In a miniature pilot valve, a ring-shaped piece leads the magnet's flux from the yoke into the sliding armature. It also closes the air room round the armature.

Heights are from the yoke leg's outer face, up positive; mm.
- Yoke leg: 0.8 thick, hole 4.7. The piece must stay fixed in it.
- Armature: 3.6 across, passing right through, with up to 0.11 of side play at the lower end.
- Below the yoke, the coil's bobbin has a 4.8 bore down to −1.9. An O-ring of 4.5 × 0.6 seals there between −0.8 and −1.6.
- Above, the housing has a 6.9 bore from 0 to 1.7, sealed by an O-ring of 5 × 1.
- A spring of 4.6 outside and 4.1 inside diameter stands on the piece at height 1.7 and presses with 0.5 N.
- Moist compressed air to 7 bar, −5 to 50 °C.
- Yearly need: 280,000.

Flux must cross an air gap to a moving armature, so the gap should be thin and large in area. The bore is 3.9 mm: 0.15 mm a side against 0.11 mm of play, though a tipped armature may touch. Over the 3.5 mm length the gap's area is π × 3.75 × 3.5 = 41 mm², four times the armature's section.

Stainless steel 430 is magnetic and resists moist air. The piece is round throughout, so it is turned from bar.

The foot is 4.73 mm across and presses into the 4.7 mm hole. A 6.8 mm collar stops it on the yoke and forms the floor of the upper ring's groove. The foot's end tapers to 4.5 mm to enter the lower ring.

Above the collar a 5.4 mm neck leaves 0.75 mm for the 1 mm cord, a 25 % squeeze. Its 20° lead-in spares the ring during fitting, and the flat end, still 5 mm wide, carries the spring.

The model, in CadQuery:

```python
"""Flux sleeve. The yoke leg's outer face, the brief's zero, lies at z = 12.8 here; up is positive in both."""

import cadquery as cq

YOKE_TOP = 12.8
TUBE, SLEEVE_D, SLEEVE_SEAT, SPIGOT, SLEEVE_ZS, TIGHT = 3.9, 5.4, 6.9, 4.7, (11, 14.5), 0.03
SLEEVE_LEAD = (0.2, 0.55)  # depth and length: 20 degrees, ISO 3601-2


def turned(*steps, bore=0):
    """A round piece about z from steps (diameter, z0, z1), given from below."""
    rim = [(d / 2, z) for d, *zs in steps for z in zs]
    return (
        cq.Workplane("XZ")
        .polyline([(bore / 2, rim[0][1]), *rim, (bore / 2, rim[-1][1])])
        .close()
        .revolve(360, (0, 0, 0), (0, 1, 0))
    )


SLEEVE = [(SPIGOT - 0.2, SLEEVE_ZS[0]), (SPIGOT + TIGHT, SLEEVE_ZS[0] + 0.3, YOKE_TOP), (SLEEVE_SEAT - 0.1, YOKE_TOP, YOKE_TOP + 0.4),
          (SLEEVE_D, YOKE_TOP + 0.4, SLEEVE_ZS[1] - SLEEVE_LEAD[1]), (SLEEVE_D - 2 * SLEEVE_LEAD[0], SLEEVE_ZS[1])]

result = turned(*SLEEVE, bore=TUBE)
```
